Two small servo motors lie across a robot's wrist, and each drives a toothed belt. One part per motor holds it in the housing and lets the belt be tensioned. That makes 800 a year.

Datum: motor axis on the housing's seat; x along the belt.

- Motor: 50 mm pilot, 3 high; flange 7 thick with four 4.5 mm holes on a 70 mm circle at 45°. Its M4 × 12 screws enter from the motor's side.
- Housing: M4 threads, 8.5 deep, at (±14, ±36.5); a recess 45 wide and 84 high, crossing a 62 mm square opening.
- The pulley, 43 mm across, starts 6.5 mm above the seat.
- Belt take-up: ±1 mm.
- Belt pull, with tension: 200 N.

Tension is set by sliding the motor with its plate, so no idler is needed. The four fixing holes are slots, 2 mm longer than wide, which gives the ±1 mm along the belt.

The outline is a cross. A 60 mm square carries the motor and moves inside the 62 mm opening. Ears 40 mm wide and 83 mm high rest on the seat.

Thickness is 4 mm: one full diameter of M4 thread for the motor's screws, the pilot's 3 mm sunk inside, and 2.5 mm left under the pulley. Aluminium would give weaker threads at that depth, so the plate is mild steel.

Four M4 screws at 4 kN each hold 1.9 kN by friction of 0.12, against a pull of 200 N. The plate is laser cut, tapped in a jig and zinc-plated.

The part in CadQuery (millimetres):

```python
"""Motor plate. Slots let the motor slide to tension its belt."""

import cadquery as cq

CLEAR = {3: 3.4, 4: 4.5, 5: 5.5, 6: 6.6, 8: 9, 10: 11, 12: 13.5, 20: 22}

SMALL_PILOT, SMALL_PCD, SMALL_SCREW = 50, 70, 4
PLATE_T = 4
PLATE_W, PLATE_EAR_W, PLATE_EAR_H = 60, 40, 83

ears = (
    cq.Workplane("XY")
    .box(PLATE_EAR_W, PLATE_EAR_H, PLATE_T, centered=(True, True, False))
    .edges("|Z")
    .fillet(4)
)

plate = (
    cq.Workplane("XY")
    .box(PLATE_W, PLATE_W, PLATE_T, centered=(True, True, False))
    .edges("|Z")
    .fillet(5)
    .union(ears)
)

# Motor pilot and tapped holes
plate = (
    plate.faces(">Z")
    .workplane(origin=(0, 0, PLATE_T))
    .hole(SMALL_PILOT + 2 * 0.15)
    .faces(">Z")
    .workplane(origin=(0, 0, PLATE_T))
    .polarArray(SMALL_PCD / 2, 45, 360, 4)
    .hole(SMALL_SCREW)
)

# Tensioning slots
plate = (
    plate.faces(">Z")
    .workplane(origin=(0, 0, PLATE_T))
    .rarray(2 * 14, 2 * 36.5, 2, 2)
    .slot2D(2 + CLEAR[4], CLEAR[4])
    .cutThruAll()
)

result = plate
```
